- Job: close the front of an actuator round its turning output nut, and anchor the screws that clamp the output bearings.
- Datum: the seat in the flange, a flat face with a 27 mm opening. Positions run forward.
- The pocket is 39 mm in diameter and 4.5 mm deep. Nothing may stand out of it, as the host's bore fits round it.
- Six M2 screws on a 34.5 mm circle come through the seat from behind and reach 2.5 mm past it. Each pulls with 300 N.
- The nut turns at 30 rpm. It is 21 mm across up to 2.8 mm, then 16 mm across up to 5 mm.
- Vacuum: no rubbing contact. Air must escape, but the path should hold back grease and dirt.
- -40 to 80 °C; 20 a year.

This ring works as one large nut. Its six M2 threads are cut from the rear, 3.1 mm deep with drilling to 3.7 mm, which leaves 0.8 mm of closed face in front. The outside stays smooth and no screw end can trap dirt.

Stainless 303 turns and taps easily and needs no coating in vacuum. The ring is turned and parted from bar, then faced and tapped; 38.98 mm outside drops into the 39 mm pocket, and a length of 4.5 mm fills it flush.

The bore follows the stepped nut. A front lip, 1 mm long and 16.4 mm in bore, leaves 0.2 mm round the nose; behind it, 22 mm leaves 0.5 mm round the body. Air has to turn through these gaps, and nothing rubs. The wide rear face also backs the flange's seat against the 1800 N of total screw force.

CAD program (build123d, mm):

```python
"""Bearing retainer. Closes the labyrinth, and is the nut of the screws that draw the output's outer rings against the lip of the flange.
Here z starts at the front face and runs rearward; the brief's datum, the seat in the flange, lies at z = 4.5."""

from math import cos, hypot, radians, sin
from build123d import *

EDGE = 0.3  # broken edge and lead-in
FIT = 0.02  # play in the pocket, taken off the ring's diameter
PITCH = {2: 0.4, 2.5: 0.45, 3: 0.5, 5: 0.8}
RETAINER_D = 39
NOSE_D = 16
NUT_D = 21
RETAINER_L, RETAINER_PCD, LABYRINTH, FACE_T = 4.5, 34.5, 0.2, 1
SIX = range(0, 360, 60)
RETAINER_OUTSIDE = [(RETAINER_D - FIT, 0, 0.5), (RETAINER_D - FIT, RETAINER_L, EDGE)]
RETAINER_INSIDE = [(NOSE_D + 2 * LABYRINTH, 0), (NOSE_D + 2 * LABYRINTH, FACE_T), (NUT_D + 1, FACE_T), (NUT_D + 1, RETAINER_L)]
RETAINER_TAP = 3.1


def polar(radius, angle):
    return radius * cos(radians(angle)), radius * sin(radians(angle))


def ring(pcd, angles, z=0):
    """Points on a pitch circle."""
    return [(*polar(pcd / 2, angle), z) for angle in angles]


def broken(corners):
    """The (diameter, z) points of a closed profile, with its chamfers put in."""
    points = []
    for before, here, after in zip(corners[-1:] + corners[:-1], corners, corners[1:] + corners[:1]):
        if len(here) == 2:
            points.append(here)
            continue
        for other in (before, after):
            share = here[2] / hypot((other[0] - here[0]) / 2, other[1] - here[1])
            points.append((here[0] + (other[0] - here[0]) * share, here[1] + (other[1] - here[1]) * share))
    return points


def half_section(outside, inside=None):
    """The sketch to revolve about z; without an inside the piece is solid."""
    inside = inside or [(0, outside[0][1]), (0, outside[-1][1])]
    with BuildSketch(Plane.XZ) as sketch:
        Polygon(*[(d / 2, z) for d, z in broken(outside + inside[::-1])][::-1], align=None)
    return sketch.sketch


def drilled(d, depth):
    """A hole from each active location; a negative depth runs toward -z."""
    Cylinder(d / 2, abs(depth), align=(Align.CENTER, Align.CENTER, Align.MIN if depth > 0 else Align.MAX), mode=Mode.SUBTRACT)


def tapped(d, depth):
    """A blind thread, drilled 1.5 pitches deeper."""
    drilled(d, depth)
    drilled(d - PITCH[d], depth + 1.5 * PITCH[d] * (1 if depth > 0 else -1))


with BuildPart() as part:
    revolve(half_section(RETAINER_OUTSIDE, RETAINER_INSIDE), Axis.Z)
    with Locations(ring(RETAINER_PCD, SIX, RETAINER_L)):
        tapped(2, -RETAINER_TAP)

result = part.part
```
